This ring holds a 150 mm wafer down on its chuck while helium at 20 mbar pushes up from behind with 28 N. Hold at least twice that, with nothing to adjust.

Datum: wafer's top face, z = 0, on the chuck's axis. The wafer has a 57.5 mm flat toward -x; the chuck is 146 mm with the same flat. Cover the chuck's edge, but at most 6 mm of the wafer. Chuck and ring may lie 1.1 mm off centre.

At rest the ring sits on three posts, 12 mm thick up to z = 0 and 8 mm above, at radius 116.5 and 0, 120 and 240°. The rising wafer lifts it about 6 mm. A 206 mm shield rises with the chuck, to just below z = 0. Stay above z = -60 and inside 280 mm diameter, so the ring lifts out upward.

It sees fluorine and oxygen plasma. 40 a year.

Dead weight needs no springs in the plasma, so the ring's mass does the clamping. Alumina stands fluorine and oxygen and weighs 3.9 g/cm³.

A plain plate 14 mm thick would weigh only 21 N. I hang a skirt from it, 210 mm inside, 268 outside and 44 deep. That brings it to 1.50 dm³ and 57 N, just over the 56 N asked for. With 256 mm outside it would weigh 46 N, only 1.6 times the helium's push and 10 N short. At 268 mm the ring still lifts out through the 280 with 6 mm to spare all round. The skirt clears the shield by 2 mm, and a 2 x 6 mm lead-in catches it when it rises off centre.

The 142 mm bore covers 4 mm of the wafer and 2 mm of the chuck, so 0.9 mm of cover is left at the worst offset. A straight web follows the flat. The bore's upper edge is bevelled 6 mm, so it shades the wafer less.

Holes of 8.5 mm guide the ring on the posts, and 13 mm clears them in the skirt. The blank is pressed isostatically, machined green and fired. Firing can leave sizes 1% out, which is 1.2 mm at the posts' radius, and the guide holes have only 0.25 mm of play. So all holes, the bore with its flat, the skirt's inside and both faces are diamond ground after firing. So is the outside: 1% small, it would cost the ring 2.5 N and leave it short of 56 N.

The model, in CadQuery:

```python
"""Clamp ring."""

import math
import cadquery as cq

WAFER_D = 150
WAFER_FLAT = 57.5
FLAT_DEPTH = (WAFER_D - math.sqrt(WAFER_D**2 - WAFER_FLAT**2)) / 2  # the flat lies toward -x on wafer, chuck and clamp ring
CLAMP_D = 268  # brings the ring to 57 N, twice the helium's push
CLAMP_BORE = 142
CLAMP_T = 14
CLAMP_SPOTS = [(116.5 * math.cos(math.radians(a)), 116.5 * math.sin(math.radians(a))) for a in (0, 120, 240)]
CLAMP_SKIRT_BORE, CLAMP_SKIRT_H = 210, 44
CLAMP_BEVEL, SKIRT_LEAD_IN, SKIRT_LEAD_H = 6, 2, 6
CLAMP_POST_D = 12
CLAMP_GUIDE_D = 8

bore, skirt = CLAMP_BORE / 2, CLAMP_SKIRT_BORE / 2
flat, back = bore - FLAT_DEPTH, bore + 2 * CLAMP_BEVEL

ring = (
    cq.Workplane("XZ")
    .polyline([
        (bore, 0),
        (skirt, 0),
        (skirt, SKIRT_LEAD_H - CLAMP_SKIRT_H),
        (skirt + SKIRT_LEAD_IN, -CLAMP_SKIRT_H),
        (CLAMP_D / 2, -CLAMP_SKIRT_H),
        (CLAMP_D / 2, CLAMP_T),
        (bore + CLAMP_BEVEL, CLAMP_T),
        (bore, CLAMP_T - CLAMP_BEVEL),
    ])
    .close()
    .revolve(360, (0, 0), (0, 1))
)

wafer_flat = (
    cq.Workplane("XZ")
    .polyline([
        (-back, 0),
        (-flat, 0),
        (-flat, CLAMP_T - CLAMP_BEVEL),
        (-flat - CLAMP_BEVEL, CLAMP_T),
        (-back, CLAMP_T),
    ])
    .close()
    .extrude(WAFER_FLAT, both=True)
)

guide_holes = cq.Workplane("XY").pushPoints(CLAMP_SPOTS).circle((CLAMP_GUIDE_D + 0.5) / 2).extrude(CLAMP_T)
post_holes = cq.Workplane("XY").pushPoints(CLAMP_SPOTS).circle((CLAMP_POST_D + 1) / 2).extrude(-CLAMP_SKIRT_H)

clamp = ring.union(wafer_flat).cut(guide_holes).cut(post_holes)

result = clamp
```
